Under a furnace's hot muffle, a power supply, a contactor and a relay on its heat sink need a mount that also screens them from the heat above. We build 1,000 a year.

Datum: the furnace's centre plane (x, right positive), its front (y), the bench (z), in mm.
- The units face right from a plane at x = -10 and stand up to 73 off it. They fill y = 110 to 285 and z = 22 to 122.
- Supply: M3 screws from behind at y 136, z 44.5 and 99.5.
- Contactor: M4 screws from the front at y 173, z 37 and y 203, z 107.
- Relay: M4 screws from the front at y 226.2 and 273.8, z 72.
- Base floor at z 14; 4.2 tapping screws from below at x -26, y 126 and 268.
- Muffle's underside at z 154, near 200 °C; leave air below it.
- Load: about 0.7 kg.

One sheet can do both jobs if it is bent to a Z: a foot on the floor, an upright for the units, and a roof over them. I cut it from 2 mm galvanised steel, 182 mm long, with two bends and no welding.

The roof's underside lies at 132 mm, 10 mm above the heat sink. It reaches 95 mm out from the mounting plane, past the contactor's 73. Its top is 20 mm below the muffle, so cooling air can pass over it.

The contactor and relay screws come from the front, and nobody can hold a nut behind the upright when one of them is exchanged in the base. Their four holes are therefore 5.4 mm, for M4 clinch nuts. The supply has its own threads and needs only clearance holes. The 24 mm foot turns away from the units, and its two 3.4 mm holes take the tapping screws directly.

CAD program (CadQuery, mm):

```python
"""Switchgear bracket."""

import cadquery as cq

BASE_T = 2
FOOT_H = 12
FLOOR = FOOT_H + BASE_T
CLINCH = {4: (5.4, 7.9), 5: (6.4, 8.7)}  # shank and body of the M4 and M5 clinch nuts
RELAY_PITCH = 47.6
SUPPLY_PITCH = 55
GEAR_X, GEAR_YS, GEAR_Z, GEAR_FOOT, ROOF_X, ROOF_Z = -10, (106, 288), 72, 24, 85, 132  # the switchgear faces the right side panel
BOTH = (-1, 1)

# (x, y) on the foot
GEAR_SCREWS = [(GEAR_X - GEAR_FOOT + 8, y - s * 20) for s, y in zip(BOTH, GEAR_YS)]

# (y, z) on the upright web
SUPPLY, CONTACTOR, SINK = 136, 188, 250
GEAR_NUTS = [
    *[(SINK + s * RELAY_PITCH / 2, GEAR_Z) for s in BOTH],
    *[(CONTACTOR + s * 15, GEAR_Z + s * 35) for s in BOTH],
]
SUPPLY_SCREWS = [(SUPPLY, GEAR_Z + s * SUPPLY_PITCH / 2) for s in BOTH]


def round_bend(body, x, z, radius):
    """Round the edge along Y that passes through (x, z)."""
    corner = cq.selectors.NearestToPointSelector((x, sum(GEAR_YS) / 2, z))
    return body.edges("|Y").edges(corner).fillet(radius)


bracket = (
    cq.Workplane("XZ", origin=(0, GEAR_YS[0], 0))
    .polyline([
        (GEAR_X - GEAR_FOOT, FLOOR),
        (GEAR_X, FLOOR),
        (GEAR_X, ROOF_Z),
        (ROOF_X, ROOF_Z),
        (ROOF_X, ROOF_Z + BASE_T),
        (GEAR_X - BASE_T, ROOF_Z + BASE_T),
        (GEAR_X - BASE_T, FLOOR + BASE_T),
        (GEAR_X - GEAR_FOOT, FLOOR + BASE_T),
    ])
    .close()
    .extrude(-(GEAR_YS[1] - GEAR_YS[0]))
)
bracket = round_bend(bracket, GEAR_X, FLOOR, 2 * BASE_T)
bracket = round_bend(bracket, GEAR_X - BASE_T, FLOOR + BASE_T, BASE_T)
bracket = round_bend(bracket, GEAR_X - BASE_T, ROOF_Z + BASE_T, 2 * BASE_T)
bracket = round_bend(bracket, GEAR_X, ROOF_Z, BASE_T)

foot = cq.Workplane("XY", origin=(0, 0, FLOOR))
web = cq.Workplane("YZ", origin=(GEAR_X - BASE_T, 0, 0))
bracket = (
    bracket
    .cut(foot.pushPoints(GEAR_SCREWS).circle(3.4 / 2).extrude(BASE_T))
    .cut(web.pushPoints(SUPPLY_SCREWS).circle(3.4 / 2).extrude(BASE_T))
    .cut(web.pushPoints(GEAR_NUTS).circle(CLINCH[4][0] / 2).extrude(BASE_T))
)

result = bracket
```
